Please close the front of a vertical linear axis on a glue robot, to keep drips and fingers off its screw and rail.

The axis is 316 mm high. Its top and bottom plates have their front edges in one plane; measure depth from there, and height down from the top. The plates have M4 threads at 5 and 311 mm, 20 mm either side of the centre line. A slide moves behind the opening with its face 1 mm behind the plane. Two ribs on it reach forward past the cover, 41 to 52 mm either side of the centre line. They carry a plate whose back runs 6 mm in front of the plane, and passes over the lower screws.

The cover comes off for greasing. 150 a year.

Depth decides this part. The passing plate leaves 6 mm, which must hold the cover and its screw heads. A 3 mm cover with M4 button heads 2.2 high takes 5.2 and leaves 0.8; a 4 mm cover would hit.

So it is extruded flat bar, 80 x 3 in 6063, a stock section that only needs sawing to 316, drilling and anodising. At 80 wide it clears each rib by 1 mm. The ribs' ways at its sides stay open, so it keeps fingers out only from the front. From the side, a gap of 12 mm between the cover and the axis's side wall lets a finger in to the turning screw and the moving slide. The slide runs in that gap, so the cover can't close it. I therefore ask the robot's designer for a fence round the whole robot, 2 m high, with a mesh of at most 40 x 40 mm that stands at least 200 mm from all that moves. Its door stays locked until the axes stand still, and keeps them stopped while it is open. The console stands inside, so start, reset and a second emergency stop go outside, beside the door. Without this fence the robot must not run. Four 4.5 mm holes match the plates' threads, and four screws free it for greasing. The passing plate must stand clear of the lower two; as it still stands in front of the cover, the cover then slides out upward, between slide and plate.

It is held only at its ends. A push of about 20 N at the middle bends it by 1 mm, and it then touches the slide if that stands behind. I accept that, as nothing leans on it in use.

The part in CadQuery (millimetres):

```python
"""Z cover. x runs down the axis, whose top is x = -15; y runs back, and the plates' front plane is y = 3; z runs across from the centre line."""

import cadquery as cq

CLEARANCE = {3: 3.4, 4: 4.5, 5: 5.5, 6: 6.6, 8: 9}
COVER_W = 80
COVER_T = 3
COVER_SCREWS = (-20, 20)
Z_BODY_L = 291
Z_TOP_T = 15
Z_FOOT_T = 10

Z_COVER_SCREWS = (5 - Z_TOP_T, Z_BODY_L + Z_FOOT_T - 5)
span = (-Z_TOP_T, Z_BODY_L + Z_FOOT_T)
screws = Z_COVER_SCREWS

# The XZ workplane faces -y, so the plate is extruded backwards to reach y = COVER_T.
result = (
    cq.Workplane("XZ")
    .moveTo(sum(span) / 2, 0)
    .rect(span[1] - span[0], COVER_W)
    .pushPoints([(x, z) for x in screws for z in COVER_SCREWS])
    .circle(CLEARANCE[4] / 2)
    .extrude(-COVER_T)
)
```
